The rotating top of a drone's outrunner motor joins magnet ring, shaft and propeller. Please design it for 6,000 motors a year.

z = 0 is the top face of the magnet ring, on the motor's axis.

- Magnet ring: 47 mm outside. Its upper 2 mm has a bore of 44.4 mm, free for centring.
- Shaft: 4.03 mm where it is pressed in, with a 5.4 mm collar ending at z = 3.
- Propeller: hub 24 mm across, seated at z = 9, held by two M3 screws 12 mm apart.
- Standing still inside: windings out to 19 mm radius, tops at z = -0.3, and a bearing hub 13 mm across up to z = 1.5.

It turns at up to 5,300 rpm, lifts 23 N and passes 0.56 N m. The windings must be cooled by the air around them, outdoors at up to 50 °C.

Magnets, shaft and propeller must share one axis, so the seats are turned in 6061. Milling follows for windows and screw holes.

A short rim, 44.36 mm across, enters the magnet ring by 1.5 mm and centres it. Above it the bell is 47 mm wide, flush with the ring, then tapers to a 24 mm flat that matches the propeller's hub. The centre is 6 mm deep, from the shaft's collar to the propeller seat. That gives length to the press fit and to the two M3 threads.

Ten windows between 11.5 and 20.6 mm radius let air reach the windings. The spokes between them are 3 mm wide. The torque puts 0.56 N m / 20.6 mm / 10 = 2.7 N on each, under 5 MPa in bending. Window corners are rounded 1.6 mm.

The underside slopes with the top and clears the windings by more than 1.5 mm.

The part in build123d (millimetres):

```python
"""Motor bell. The magnet ring's top face, z = 0 in the brief, lies at z = 20.5 here."""

from build123d import *

MOTOR_D = 47
RING_Z = 9.5
RING_L = 11
RING_BORE = 44.4
BELL_Z, BELL_TOP, BELL_FLAT, SPOKES, SPOKE_W, WINDOW = 23.5, 29.5, 24, 10, 3, (11.5, 20.6)
SHAFT_D = 4
BELL_OUTSIDE = [(RING_BORE - 0.64, 19), (RING_BORE - 0.04, 19.3), (RING_BORE - 0.04, RING_Z + RING_L), (MOTOR_D, RING_Z + RING_L), (MOTOR_D, BELL_Z), (BELL_FLAT, BELL_TOP)]
BELL_INSIDE = [(42, 19), (42, 21.5), (22, BELL_Z), (SHAFT_D, BELL_Z), (SHAFT_D, BELL_TOP)]
PROP_SCREWS = 12


def half_section(outside, inside=()):
    """Half the section of a turned piece, from diameters and heights."""
    points = [*outside, *(inside[::-1] if inside else [])]
    if not inside or inside[-1][1] < outside[-1][1]:
        points.insert(len(outside), (0, outside[-1][1]))
    if not inside or inside[0][1] > outside[0][1]:
        points.append((0, outside[0][1]))
    return Face(Wire.make_polygon([(d / 2, 0, z) for d, z in points]))


def bell_windows():
    with BuildSketch() as windows:
        Circle(WINDOW[1])
        Circle(WINDOW[0], mode=Mode.SUBTRACT)
        with PolarLocations(sum(WINDOW) / 2, SPOKES):
            Rectangle(WINDOW[1], SPOKE_W, mode=Mode.SUBTRACT)
        fillet(windows.vertices(), 1.6)
    return windows.sketch


def prop_screws():
    return [(-PROP_SCREWS / 2, 0), (PROP_SCREWS / 2, 0)]


with BuildPart() as bell:
    revolve(half_section(BELL_OUTSIDE, BELL_INSIDE), Axis.Z)
    extrude(bell_windows(), BELL_TOP, dir=(0, 0, 1), mode=Mode.SUBTRACT)
    with Locations(*prop_screws()):
        Hole(3 / 2)

result = bell.part
```
